Two small swivelling wheels carry the front of a 16.2 kg robotic mower, and each needs a tyre. The wheel body is 24 mm wide and 66 mm across, narrowing to 65.8 mm at its edges, with a ridge 0.7 mm high round its middle. Its axle runs 38 mm above the ground. The fork leaves 27 mm between its legs at the axle, 26.2 mm under its crown, and 42 mm from the axle up to the crown. Each wheel carries up to 80 N, rolls at 0.37 m/s and is often swivelled on the spot, on turf and on paving. Expect sun, water and grit. We need 40,000 a year, put on by hand without glue.

With no glue allowed, the tyre has to hold itself. I mould it in TPU, which stretches over the wheel and stands grit well. In the middle the bore is 65.2 mm on a 66 mm seat, a stretch of 1.2%; at the edges it is 65.4 mm on 65.8 mm, a stretch of 0.6%. A groove in the middle drops over the wheel's ridge so that side loads cannot push it off.

The axle height sets the outside at 76 mm. That leaves 4 mm under the fork's crown and 1.5 mm to each leg at the axle, which shrinks to 1.1 mm at the top of the tyre's edges.

The tread is crowned: 38 mm radius in the middle and 35.5 at the edges. The wheel then stands on a narrow band and swivels without scrubbing its full width over the turf. The rubber is 4.7 mm thick over the groove and 2.8 mm at the edges.

The mould parts in the middle, at the largest diameter, and the shallow groove strips off the core.

The part in build123d (millimetres):

```python
"""Caster tyre. The wheel's axle is the z axis, and the tyre's middle lies at z = 0."""

from build123d import *

CASTER_R = 38
CASTER_W = 24
CASTER_RIDGE = 0.7


def tyre_seat(middle, ends, half, ridge, at=0.0):
    """The corners (radius, z) of a tyre's seat from top to bottom, with the ridge that keeps the tyre on."""
    return [(ends, at + half), (middle, at + ridge), (middle + ridge, at), (middle, at - ridge), (ends, at - half)]


half, rim = CASTER_W / 2, CASTER_R - 5
with BuildPart() as tyre:
    with BuildSketch(Plane.XZ):
        with BuildLine():
            Polyline((CASTER_R - 2.5, half), *tyre_seat(rim - 0.4, rim - 0.3, half, CASTER_RIDGE), (CASTER_R - 2.5, -half))
            for side in (1, -1):
                TangentArc((CASTER_R, 0), (CASTER_R - 2.5, side * half), tangent=(-0.03, side))
        make_face()
    revolve()

result = tyre.part
```
